This panel closes the back of a machine cabinet and carries its air and mains inlets. The bay between the frame's posts and rails is 988.4 wide and 514.4 high. Each post has two M5 threaded inserts in its side, 170 above and below the bay's centre and 15 behind the post's outer face; their heads stand 1 mm out. The frame is welded, so expect a millimetre of error.

From the bay's centre, seen from inside, x right and y up:
- air unit, 1.1 kg, outside: M5 at (170, 98) and (290, 98)
- safety valve, 1.3 kg, outside: M5 at x 35 and 95, y 58 and 138
- M20 air union at (-132, 98), M20 cable gland at (-330, -190)
- bush for a 20 mm hole at (125, 230)
- M5 earth screw at (-400, -170)

Twelve a year.

A wide, lightly loaded cover with many holes suits laser-cut sheet: 1.52 mm DC01, folded and powder-coated, with no tooling at twelve a year.

All four edges fold in by 22 mm. That stiffens the sheet under the air gear, and the two side folds also carry the fixing holes, 12 mm in from the face, so none of the fixing screws shows outside.

The panel is 986.4 wide, which just fits between the insert heads; the side folds can spring to take up the frame's error. At 510.4 high it has 2 mm of gap above and below. The folds stop short of the corners, so nothing needs welding there.

M5 holes are 5.5 mm. Gland and union get 20.3 mm, close enough for their nuts to seat well. The earth screw's spot is masked before coating, for bare contact.

CAD program (build123d, mm):

```python
"""Rear panel."""

from build123d import *

UP = (0, 0, 1)
XP = (1, 0, 0)
XN = (-1, 0, 0)
YP = (0, 1, 0)
YN = (0, -1, 0)


def both(v):
    return (-v, v)


def grid(xs, ys):
    return [(x, y) for x in xs for y in ys]


def moved(points, by):
    return [(x + by[0], y + by[1]) for x, y in points]


def on(points, z):
    return [(x, y, z) for x, y in points]


GA16 = 1.52
GA12 = 2.66
IN1_2 = 12.7
IN3_4 = 19.05
IN2 = 50.8
CLEAR = {3: 3.4, 4: 4.5, 5: 5.5, 6: 6.6, 8: 9, 10: 11, 12: 13.5, 16: 17.5}  # ISO 273, medium
RIVET_NUT_HEAD = 1
WASHER_T = 1.6
LENGTH = 1090
Z_FRAME, Z_TABLE, TABLE_T = 115, 750, IN3_4
Z_UNDER = Z_TABLE - TABLE_T
POST = IN2
RAIL = 44.45
BAY_X = LENGTH / 2 - POST
PAD_T = IN1_2
Z_LOW_RAIL, Z_TOP_RAIL = Z_FRAME + RAIL / 2, Z_UNDER - PAD_T - RAIL / 2
BAY_H, Z_BAY = Z_TOP_RAIL - Z_LOW_RAIL - RAIL, (Z_TOP_RAIL + Z_LOW_RAIL) / 2
DOOR_PLAY = 0.8  # in height, for the welded frame's tolerance
PANEL_T, PANEL_H = GA16, BAY_H - 2 * WASHER_T - DOOR_PLAY
PANEL_DEPTH, PANEL_SCREW_IN, PANEL_SCREW_Z = 22, 12, 170  # return flanges, which spring by the frame's tolerance, and their screws
GLAND_AT, INLET_HOLE = (-330, -190), 20.3  # on the rear panel
BACK_X = -150
VALVE_AT = (50, 515)
MANIFOLD = (250, 110, 30)
AIR_INLET_AT = (BACK_X + GA12 + MANIFOLD[2] / 2, VALVE_AT[1] - Z_BAY)  # on the rear panel; service unit and safety valve hang outside it
AIR_UNIT_AT, SAFETY_VALVE_AT, AIR_LEADS_AT = (230, AIR_INLET_AT[1]), (65, AIR_INLET_AT[1]), (125, 230)
AIR_UNIT_SCREWS, SAFETY_VALVE_SCREWS = grid(both(60), (0,)), grid(both(30), both(40))
BUSH_HOLE = 20
REAR_EARTH = (-400, -170)
HIGH = (Align.CENTER, Align.CENTER, Align.MAX)


def block(xs, ys, zs, mode=Mode.ADD):
    with Locations((xs[0], ys[0], zs[0])):
        Box(xs[1] - xs[0], ys[1] - ys[0], zs[1] - zs[0], align=Align.MIN, mode=mode)


def facing(points, way):
    return Locations(*[Plane(point, z_dir=way).location for point in points])


def holes(points, way, d, depth):
    """Holes into a face that looks along way. A tapped hole is drawn at its thread's size."""
    with facing(points, way):
        Cylinder(d / 2, depth, align=HIGH, mode=Mode.SUBTRACT)


def flange(middle, out, length, t, height, up=1, r=None):
    """A square bend from the edge of a flat on z = 0; its inner radius r is t unless given, and height is measured outside."""
    r = r or t
    with BuildSketch(Plane((*middle, t / 2), x_dir=out, z_dir=Vector(out).cross(Vector(0, 0, up)))) as section:
        with Locations((0, r + t / 2)):
            Circle(r + t)
            Circle(r, mode=Mode.SUBTRACT)
            Rectangle(r + t, r + t, align=(Align.MIN, Align.MAX), mode=Mode.INTERSECT)
        with Locations((r, r + t / 2)):
            Rectangle(t, height - r - t, align=Align.MIN)
    extrude(section.sketch, amount=length / 2, both=True)


def tray(w, h, t, depth, sides=(XN, XP, YN, YP), r=None):
    """A sheet on z = 0, w by h outside, with the named sides folded up."""
    corner = t + (r or t)
    xs = (-w / 2 + corner * (XN in sides), w / 2 - corner * (XP in sides))
    ys = (-h / 2 + corner * (YN in sides), h / 2 - corner * (YP in sides))
    block(xs, ys, (0, t))
    for out in sides:
        if out[0]:
            flange((xs[out[0] > 0], sum(ys) / 2), out, ys[1] - ys[0], t, depth, r=r)
        else:
            flange((sum(xs) / 2, ys[out[1] > 0]), out, xs[1] - xs[0], t, depth, r=r)


def panel(bay):
    w = bay - 2 * RIVET_NUT_HEAD
    tray(w, PANEL_H, PANEL_T, PANEL_DEPTH)
    for way in (XN, XP):
        holes([(way[0] * w / 2, z, PANEL_SCREW_IN) for z in both(PANEL_SCREW_Z)], way, CLEAR[5], PANEL_T)


with BuildPart() as sheet:
    panel(2 * BAY_X)
    holes(on((GLAND_AT, AIR_INLET_AT), PANEL_T), UP, INLET_HOLE, PANEL_T)
    holes([(*AIR_LEADS_AT, PANEL_T)], UP, BUSH_HOLE, PANEL_T)
    holes(on(moved(AIR_UNIT_SCREWS, AIR_UNIT_AT) + moved(SAFETY_VALVE_SCREWS, SAFETY_VALVE_AT) + [REAR_EARTH], PANEL_T), UP, CLEAR[5], PANEL_T)

result = sheet.part
```
